The top half of a small cord controller holds its keys and circuit board in place; measure from the centre of its outer top face, with Z pointing into the case and an outline of 94 × 27 mm with 8 mm corners. Four 6.5 mm keys come through at X = ±6.5 and ±19.5 from a rubber mat, 51 × 11.5 mm, that fills the space from Z = 2 to the board's face at Z = 7; the 1 mm board has 2 mm locating holes at (-10, -7.8) and (22, 7.8), and 2.2 mm tapping screws come through it at X = ±32.5, Y = ±5.8 and end at Z = 2.2. The lower half's rim is at Z = 6.6, with a lip 0.9 mm thick and 1.2 mm high whose outside lies 1.1 mm inside the outline, and at X = ±39 its ribs support a 3 mm cord at Z = 7.7. Yearly need: 100,000, for indoor desks.

Four screws should close the case, clamp the board and hold the mat at once. Bosses 4.8 mm across therefore reach exactly to the board at Z = 7. Their 1.7 mm pilot holes, under a countersink 0.3 mm deep, give the screws 4.5 mm of thread and end at Z = 1.5, so the top stays closed.

Two pegs of 1.9 mm pass through the locating holes. As they are not symmetrical, the board fits only one way round. The key openings are 7.2 mm, 0.35 mm clear all round.

The rim stops at Z = 6.4, so it leaves a 0.2 mm seam, and a rebate takes the lip with 0.1 mm of play. A rib at each end stands to Z = 5.3 and leaves 2.4 mm for the 3 mm cord, which is pinched.

The shell is injection moulded in ABS with 2 mm walls. The cord openings lie on the parting line, and the ribs, bosses and pegs inside have draft.

The part in FreeCAD (millimetres):

```python
"""Upper shell. Two pegs enter the board, and the screws draw four bosses down onto it."""

import math

import FreeCAD as App
import Part
from FreeCAD import Vector

DRAFT, ROOT_R = 1, 0.5
CORD_D = 3
BOARD_T = 1
CASE_L, CASE_W, CASE_H, CASE_R, CASE_WALL = 94, 27, 13, 8, 2
SEAM_Z, SEAM_GAP, LIP_T, LIP_H = CASE_H / 2, 0.2, 0.9, 1.2  # a lip aligns the shells, which close on the board
RIM_Z = SEAM_Z - SEAM_GAP / 2
CORD_GRIP, CASE_GRIP_X = 2.4, 39
CONTROL_Z = 5
POSTS = [(x, y) for x in (-32.5, 32.5) for y in (-5.8, 5.8)]
BOSS_D = 4.8
PILOT_D = 1.7
TAPPING_D = 2.2
PEG_D = 1.9
PEGS = [(-10, 7.8), (22, -7.8)]
KEY_D = 6.5
KEY_PITCH = 13
KEYPAD_H = CASE_H - CASE_WALL - CONTROL_Z - BOARD_T

UP = Vector(0, 0, 1)


def taper(height, angle):
    return height * math.tan(math.radians(angle))


def join_arcs(arcs):
    """A closed wire of arcs, with a line from each to the next."""
    edges = []
    for arc, following in zip(arcs, arcs[1:] + arcs[:1]):
        start = arc.valueAt(arc.LastParameter)
        end = following.valueAt(following.FirstParameter)
        edges += [arc, Part.makeLine(start, end)]
    return Part.Wire(edges)


def case_outline(inset, z):
    x, y, r = CASE_L / 2 - CASE_R, CASE_W / 2 - CASE_R, CASE_R - inset
    corners = [(x, y), (-x, y), (-x, -y), (x, -y)]
    return join_arcs(
        [Part.makeCircle(r, Vector(cx, cy, z), UP, 90 * i, 90 * i + 90) for i, (cx, cy) in enumerate(corners)]
    )


def tub(inset):
    bottom = case_outline(inset + taper(RIM_Z - inset, 2 * DRAFT), inset)
    body = Part.makeLoft([bottom, case_outline(inset, RIM_Z)], True, True)
    return body.makeFillet(2.8 - inset, [e for e in body.Edges if e.BoundBox.ZMax < inset + 0.01])


def rib(x):
    length, width, height = 8, 1.1, SEAM_Z - CASE_WALL - CORD_GRIP / 2
    y = (length - width) / 2

    def outline(r, z):
        return join_arcs(
            [
                Part.makeCircle(r, Vector(x, y, z), UP, 0, 180),
                Part.makeCircle(r, Vector(x, -y, z), UP, 180, 360),
            ]
        )

    return Part.makeLoft(
        [outline(width / 2, CASE_WALL), outline(width / 2 - taper(height, DRAFT), CASE_WALL + height)],
        True,
        True,
    )


def case_shell():
    """A controller shell, open toward +Z, with a lip's rebate, and a cord hole and a gripping rib at each end."""
    rebate = Part.Face(case_outline(CASE_WALL - LIP_T - 0.1, RIM_Z)).extrude(Vector(0, 0, -LIP_H))
    cord = Part.makeCylinder(CORD_D / 2 + 0.1, 2 * CASE_L, Vector(-CASE_L, 0, SEAM_Z), Vector(1, 0, 0))
    ribs = [rib(-CASE_GRIP_X), rib(CASE_GRIP_X)]
    return tub(0).cut(tub(CASE_WALL)).cut(rebate).cut(cord).multiFuse(ribs)


def pin(x, y, diameter, height, draft):
    r = diameter / 2
    return Part.makeCone(r, r - taper(height, draft), height, Vector(x, y, CASE_WALL))


bosses = [pin(x, y, BOSS_D, KEYPAD_H, DRAFT) for x, y in POSTS]
peg_h = KEYPAD_H + 2 * BOARD_T
pegs = [pin(x, -y, PEG_D, peg_h, DRAFT / 2) for x, y in PEGS]

shell = case_shell().multiFuse(bosses + pegs).removeSplitter()
shell = shell.makeFillet(0.6, [e for e in shell.Edges if e.BoundBox.ZMin > CASE_WALL + peg_h - 0.01])

# The edges where bosses, pegs and ribs rise from the floor
roots = App.BoundBox(
    -CASE_GRIP_X - 3, -10, CASE_WALL - 0.01,
    CASE_GRIP_X + 3, 10, CASE_WALL + 0.01,
)
shell = shell.makeFillet(ROOT_R, [e for e in shell.Edges if roots.isInside(e.BoundBox)])

holes = []
for x, y in POSTS:
    top = Vector(x, y, CASE_WALL + KEYPAD_H)
    pilot = Part.makeCylinder(PILOT_D / 2, KEYPAD_H + 0.5, top, -UP)
    sink_h = TAPPING_D / 2 / math.tan(math.radians(82 / 2))
    holes.append(pilot.fuse(Part.makeCone(TAPPING_D / 2, 0, sink_h, top, -UP)))
for i in range(4):
    holes.append(Part.makeCylinder((KEY_D + 0.7) / 2, CASE_WALL, Vector((i - 1.5) * KEY_PITCH, 0, 0)))

result = shell.cut(holes).removeSplitter()
Part.show(result)
```
